A plate reader's dark box needs a floor and sides, 200 a year, that keep room light out and carry 20 kg on four feet. From the bench, centre line and box front (y rearward), it holds a 256 x 522 mm top plate at z 117 to 123, threaded M3 in its sides at y 25 to 497 every 118 mm, z 120, and a 256 mm wide front wall threaded at y 3, z 35 and 95 in its sides and x ±45 below. Runners stand at x ±119, with M3 threads at y 184 and 344 and M6 for the feet at y 34 and 494; latch keepers sit on the sides at y 517, z 76 and 94, a plug bracket on the left at y 447 and 455, z 51; a gasket closes on the rear edge, and outer covers leave 133 mm each side.

One folded channel gives floor and sides without a seam along the bottom, where light could enter. It is 1.5 mm 5052 aluminium, which bends well, cut by laser and anodised black. 

Thin sheet is enough because its neighbours stiffen it. Top plate and front wall close the channel, and the feet screw through the floor into the runners, so no foot hangs on 1.5 mm of metal alone.

The sides are 256 mm apart inside, to fit both plates. They end at z 125, 2 mm above the top plate, which puts the upper screw holes 5 mm from the edge. The bends have an inside radius of 1.5 mm. The nearest hole, for a foot, ends 4 mm before the bend, so folding does not pull it oval.

All other holes are 3.4 mm for M3. The rear stays open for the drawer, and its plain edge presses into the gasket.

The model, in build123d:

```python
"""Tub. The bench is at z 0 and the box front at y -250, so the brief's y is 250 more than here."""

from build123d import *

UP = (0, 0, 1)
DOWN = (0, 0, -1)
RIGHT = (1, 0, 0)
REAR = (0, 1, 0)
SIDES = (-1, 1)
CUT = Mode.SUBTRACT
CLEARANCE = {3: 3.4, 4: 4.5, 6: 6.6}
SHEET = 1.5


def facing(out, points):
    """Places for screws and holes whose heads look along out."""
    return [Location(Plane(point, x_dir=REAR if out[0] else RIGHT, z_dir=out)) for point in points]


def on(frame, places):
    return [frame * place for place in places]


def axes(origin, x, z):
    return Location(Plane(origin, x_dir=x, z_dir=z))


FOOT_H, SLAB = 10, 6
BOX_X, BOX_FRONT, BOX_REAR, BOX_FLOOR, CEILING = 128, -250, 272, FOOT_H + SHEET, 117
TOP, OUTER_X = CEILING + SLAB, BOX_X + SHEET
TUB_LINE = [(s * (BOX_X + SHEET / 2), z) for s, z in ((-1, TOP + 2), (-1, FOOT_H + SHEET / 2), (1, FOOT_H + SHEET / 2), (1, TOP + 2))]
RUNNERS = [Pos(s * 119, 14, BOX_FLOOR) * Rot(0, 0, 90 - 90 * s) for s in SIDES]
FEET, RUNNER_SCREWS = (facing(DOWN, [(0, s * y, -SHEET) for s in SIDES]) for y in (230, 80))
LATCH_Z = 85
KEEPERS = [Pos(s * BOX_X, 267, LATCH_Z) * Rot(0, 90 - 90 * s, 0) for s in SIDES]
KEEPER_SCREWS = facing(RIGHT, [(SHEET, 0, s * 9) for s in SIDES])
TOP_SCREWS = [p for s in SIDES for p in facing((s, 0, 0), [(s * OUTER_X, y, TOP - SLAB / 2) for y in range(-225, 260, 118)])]
WALL_SCREWS = [p for s in SIDES for p in facing((s, 0, 0), [(s * OUTER_X, BOX_FRONT + SLAB / 2, z) for z in (35, 95)]) + facing(DOWN, [(s * 45, BOX_FRONT + SLAB / 2, FOOT_H)])]
BED = 19
LINK_OFFSET = 32
LINKS = [Pos(LINK_OFFSET - BOX_X, 228, BED), axes((-BOX_X, 216, BED + LINK_OFFSET), UP, RIGHT)]
LINK_SCREWS = [Pos(0, y, SHEET) for y in (11, 19)]


def rod(d, start, end, places=((0, 0),), mode=Mode.ADD):
    """A cylinder along the z of each place."""
    with Locations(*places), Locations((0, 0, (start + end) / 2)):
        Cylinder(d / 2, abs(end - start), mode=mode)


def clear(places, m, grip, sunk=False):
    """Clearance holes under screw heads, countersunk for ISO 10642 if sunk."""
    rod(CLEARANCE[m], 0, -grip, places, CUT)
    if sunk:
        with Locations(*places):
            Cone(0, 1.15 * m, 1.15 * m, align=(Align.CENTER, Align.CENTER, Align.MAX), mode=CUT)


def folded(line, width, plane=Plane.YZ):
    """Sheet along a middle line, bent at an inside radius of one thickness."""
    with BuildPart(mode=Mode.PRIVATE) as sheet:
        with BuildSketch(plane):
            with BuildLine():
                FilletPolyline(line, radius=1.5 * SHEET)
            trace(line_width=SHEET)
        extrude(amount=width / 2, both=True)
    return sheet.part


with BuildPart() as tub:
    add(folded(TUB_LINE, BOX_REAR - BOX_FRONT, Plane.XZ.offset(-(BOX_FRONT + BOX_REAR) / 2)))
    clear(TOP_SCREWS + WALL_SCREWS + on(LINKS[1] * Pos(0, 0, -SHEET), LINK_SCREWS), 3, SHEET)
    for runner, keeper in zip(RUNNERS, KEEPERS):
        clear(on(runner, RUNNER_SCREWS) + on(keeper, KEEPER_SCREWS), 3, SHEET)
        clear(on(runner, FEET), 6, SHEET)

result = tub.part
```
